- Holds a solar panel in its tray, along the right side, and keeps one spring terminal down.
- Datum: the tray's front wall x = 0, middle y = 0, level of its side pegs z = 0.
- Tray: 63 mm long, side wall's outside at y = 22, rim at z = 3.5. A recess in that wall, x = 7.7 to 12.3 and 0.6 mm deep, has its upper edge at z = 0. Holes of 2.4 mm, 6 mm deep from the rim, are at (59.5, 4.5) and (59.5, 18.4).
- Side pegs, 3.8 mm thick, stick out of the wall at x = 40.5 and 47.5.
- Panel: x = 2 to 52, edge at y = 20, top at z = 4.5. Cover no more than 1.5 mm of it.
- Spring: 4 mm thick, axis at x = 56.5, z = 1.3, from y = 8.2 to 14.6. A lead's flat ring, 4.5 mm across and 0.3 mm thick, is pushed upright into its middle from the rear; its top reaches z = 3.55.
- Fitted from above by a child, without tools. Outdoors, 100,000 a year.

The child presses this down once, so it holds itself: a hook at the front and two pegs at the rear. ABS is springy enough for the hook and soft enough for the pegs.

The hook is 3.6 mm wide, reaches 0.45 mm into the tray's recess and catches with 0.1 mm to spare. The pegs are square, 2.6 mm over corners, so only the corners crush in the 2.4 mm holes.

A lip covers 0.9 mm of the panel, 0.05 mm above it. At the rear the rail widens over the spring. A notch, 4.1 mm wide at the underside, leaves the spring's middle open for the ring, while 1.1 mm at each end stays under the rail. The lower edge rises toward the rear and passes the side pegs with over 0.4 mm.

The rail stands up to 5.9 mm above the panel and shades a strip when low sun comes from the side, up to 10 mm wide with the sun 30 degrees high. The panel's three cells lie side by side in series, each 13 mm wide, so the shaded one throttles them all and can stop the toy until the child turns it; I accept that for its outline. A window above the hook lets the injection mould reach the catch without a slide. Its sides open upward by half a degree each, since straight ones, up to 10 mm deep, would drag on the mould's blade. Along the window the outer wall ends at z = 8.2, where it is 1 mm thick. At full height the sloped outer face would leave only 0.1 mm of it, which hardly fills and is a sharp edge for a child.

CAD program (FreeCAD, mm):

```python
"""Rail right. Holds down the panel along one side, and the ends of its spring, whose middle a notch leaves open; a hook at the front, two pegs at the rear."""

import math
import FreeCAD as App
import Part
from FreeCAD import Vector

CRUSH = 0.2  # a pressed peg is a prism whose corners are this much larger than its round hole; only they give way, so it presses into ABS and acetal, never into SAN
TIP = 0.5
DRAFT = 1

TRAY_L = 63
TRAY_HALF = 22
TRAY_RIM = 3.5
RAIL_PEGS = [(59.5, 4.5), (59.5, 18.4)]
RAIL_HOOK = (8, 12)
RAIL_BOTTOM, RAIL_HOLE = -1.6, 2.4
RAIL_EDGE = [(0, 5.5), (2.9, RAIL_BOTTOM), (18, RAIL_BOTTOM), (26.5, 2.6), (TRAY_L, 2.2)]  # its lower edge, from the side
HOOK_TOP, HOOK_INSET = -0.1, 0.2  # level of a hook's catch, and how much narrower than its window it is on each side
PANEL_FROM, PANEL_L, PANEL_B, PANEL_T = 2, 50, 40, 2.5
PAD_T = 1
PAD_Z = 1
SPRING_AT = (56.5, 11.4, 1.3)
SPRING_D = 4
SPRING_NOTCH = 4.4


def outline(points):
    return Part.makePolygon(points + points[:1])


def box(x0, x1, y0, y1, z):
    return outline([Vector(x0, y0, z), Vector(x1, y0, z), Vector(x1, y1, z), Vector(x0, y1, z)])


def polygon(sides, radius, x, y, z):
    angles = [2 * math.pi * k / sides for k in range(sides)]
    return outline([Vector(x + radius * math.cos(a), y + radius * math.sin(a), z) for a in angles])


def pad(x0, x1, y0, y1, z0, z1, draft=DRAFT):
    """A block from z0 to z1; it narrows on the way."""
    d = abs(z1 - z0) * math.tan(math.radians(draft))
    return Part.makeLoft([box(x0, x1, y0, y1, z0), box(x0 + d, x1 - d, y0 + d, y1 - d, z1)], True, True)


def peg(x, y, root, tip, hole, sides):
    """A peg that presses into a round hole, from root down to tip."""
    radius = (hole + CRUSH) / 2
    end = radius - TIP * math.tan(math.radians(25)) / math.cos(math.pi / sides)
    shank = Part.Face(polygon(sides, radius, x, y, tip + TIP)).extrude(Vector(0, 0, root - tip - TIP))
    point = Part.makeLoft([polygon(sides, end, x, y, tip), polygon(sides, radius, x, y, tip + TIP)], True, True)
    return shank.fuse(point)


def across(profile, along="x", half=60, middle=0):
    """A side profile (s, z), with s along x or y, drawn out across the piece."""
    if along == "x":
        points = [Vector(s, middle - half, z) for s, z in profile]
        way = Vector(0, 2 * half, 0)
    else:
        points = [Vector(middle - half, s, z) for s, z in profile]
        way = Vector(2 * half, 0, 0)
    return Part.Face(outline(points)).extrude(way)


PANEL_Z = PAD_Z + PAD_T

inner, outer, (h0, h1) = PANEL_B / 2 - 1, TRAY_HALF + 2, RAIL_HOOK
side = [*RAIL_EDGE, (TRAY_L, 6.4), (14.5, 10.4), (6, 10)]

p = pad(-1, TRAY_L + 1, 1, outer, RAIL_BOTTOM, 11).common(across(side))

# the recess beside the panel widens upwards, round its corner too
corner = PANEL_FROM + PANEL_L - 1
rise = 11 - RAIL_BOTTOM
d = rise * math.tan(math.radians(DRAFT))
p = p.cut(across([(0, RAIL_BOTTOM), (inner, RAIL_BOTTOM), (inner + d, 11), (0, 11)], "y", (corner + 2) / 2, (corner - 2) / 2))
p = p.cut(across([(-2, RAIL_BOTTOM), (corner, RAIL_BOTTOM), (corner + d, 11), (-2, 11)], "x", (inner + 1) / 2, (inner - 1) / 2))
p = p.cut(Part.makeCone(0, d, rise, Vector(corner, inner, RAIL_BOTTOM), Vector(0, 0, 1), 90))

p = p.cut(across([(outer + 1, 4.2), (outer + 1, 13), (outer - 2.8, 13)], "y", 80))
p = p.cut(pad(-2, TRAY_L + 2, 0, TRAY_HALF + 0.2, RAIL_BOTTOM, TRAY_RIM))
p = p.cut(pad(-2, PANEL_FROM + PANEL_L + 0.3, 0, PANEL_B / 2 + 0.3, 0, PANEL_Z + PANEL_T + 0.05))
p = p.cut(pad(SPRING_AT[0] - SPRING_D / 2 + 0.2, TRAY_L + 2, SPRING_AT[1] - SPRING_NOTCH / 2, SPRING_AT[1] + SPRING_NOTCH / 2, 11, 0))
p = p.cut(pad(h0 - 0.1, h1 + 0.1, TRAY_HALF - 1, TRAY_HALF + 0.3, 11, HOOK_TOP, 0.5))  # the hook's window; its draft takes off the 0.1 by the catch
p = p.cut(pad(h0 - 0.5, h1 + 0.5, TRAY_HALF, outer + 1, 11, 8.2))  # ends the wall beside the window where it is still 1 thick
p = p.fuse(across([(TRAY_HALF + 0.5, RAIL_BOTTOM), (TRAY_HALF + 0.5, HOOK_TOP), (TRAY_HALF - 0.45, HOOK_TOP), (TRAY_HALF - 0.45, -0.5), (TRAY_HALF + 0.2, RAIL_BOTTOM)], "y", (h1 - h0) / 2 - HOOK_INSET, (h0 + h1) / 2))
for x, y in RAIL_PEGS:
    p = p.fuse(peg(x, y, TRAY_RIM, 0.3, RAIL_HOLE, 4))

result = p.removeSplitter()
Part.show(result)
```
